One screw at the bottom of a shock sets its rebound damping, but the orifice it controls is at the far end of a hollow rod. Your part connects the two.

Datum: the orifice's mouth, 2.5 mm in diameter. The rod's bore is 5.5 mm for the first 36 mm, then 4.2 mm. An O-ring for a 4 mm shank sits at 155 to 157 mm. The screw's axis crosses the bore at 164 mm.

The screw carries a cone of 30° half angle. At mid setting its surface is 2.2 mm from the screw's axis where it meets the bore's centre line. The screw moves 1.5 mm either way from there. That range must take the orifice from shut to fully open.

Oil pressure of up to 8 MPa pushes the part back against the cone. The oil reaches 100 °C. Make 20,000 a year.

A plain push rod is enough, because oil pressure returns it. I turn it from 303 stainless, 4 mm in diameter and 162.3 mm long.

The screw's 3 mm of travel becomes 3 x tan 30° = 1.73 mm along the needle. The tip has to use that range. It tapers at 20° a side from 4 mm down to 1.3 mm, and it shuts the orifice where the taper reaches 2.5 mm, 1.65 mm behind the point. Fully backed off, the point has just left the orifice. The needle on its seat is also the screw's stop.

The other end is a hemisphere of 2 mm radius, so it slides up the cone without an edge digging in.

At 8 MPa the oil pushes with 8 x 12.6 mm² = 100 N. Even unsupported, a steel rod of this length buckles at about 900 N, and the 4.2 mm bore guides it as well.

The part in OpenSCAD (millimetres):

```openscad
/*
Rebound needle, with its point at the origin and the screw's end toward +z.

At mid setting the point lies 0.78 mm inside the orifice's mouth.
Names that end in _X are stations along the shock from the centre of its upper eye; the orifice's mouth is at 108.
*/

$fn = 96;

TUBE_END_X = 169;
MOUTH_L = 15;
PUSH_IN = 4;
HOUSING_L = 18;
CUSHION_L = 6.5;
CUSHION_SUNK = 3.5;
SEAL_HEAD_X = TUBE_END_X - MOUTH_L + PUSH_IN - HOUSING_L;
POST_L = 37;
JET_L = 8;
SHOULDER_X = SEAL_HEAD_X + CUSHION_SUNK - CUSHION_L;  // the rod's shoulder, with the shock fully extended
ROD_X = SHOULDER_X - POST_L;
SCREW_X = 272;
NEEDLE_D = 4;
TIP_D = 1.3;
ORIFICE_D = 2.5;
NEEDLE_ANGLE = 20;
TURNS = 3;  // from shut to open
SCREW_THREAD = [10, 1];
CONE_ANGLE = 30;
CONE_R = 2.2;
SCREW_TRAVEL = TURNS * SCREW_THREAD[1] / 2;
NEEDLE_TRAVEL = SCREW_TRAVEL * tan(CONE_ANGLE);
TIP_L = (NEEDLE_D - TIP_D) / 2 / tan(NEEDLE_ANGLE);
TIP_IN = (ORIFICE_D - TIP_D) / 2 / tan(NEEDLE_ANGLE);
NEEDLE_X = ROD_X + JET_L - TIP_IN + NEEDLE_TRAVEL;
NEEDLE_L = SCREW_X - CONE_R - NEEDLE_D / 2 / cos(CONE_ANGLE) + NEEDLE_D / 2 - NEEDLE_X;

r = NEEDLE_D / 2;

rotate_extrude()
    polygon([
        [0, 0],
        [TIP_D / 2, 0],
        [r, TIP_L],
        for (a = [0 : 3.75 : 90]) [r * cos(a), NEEDLE_L - r + r * sin(a)]
    ]);
```
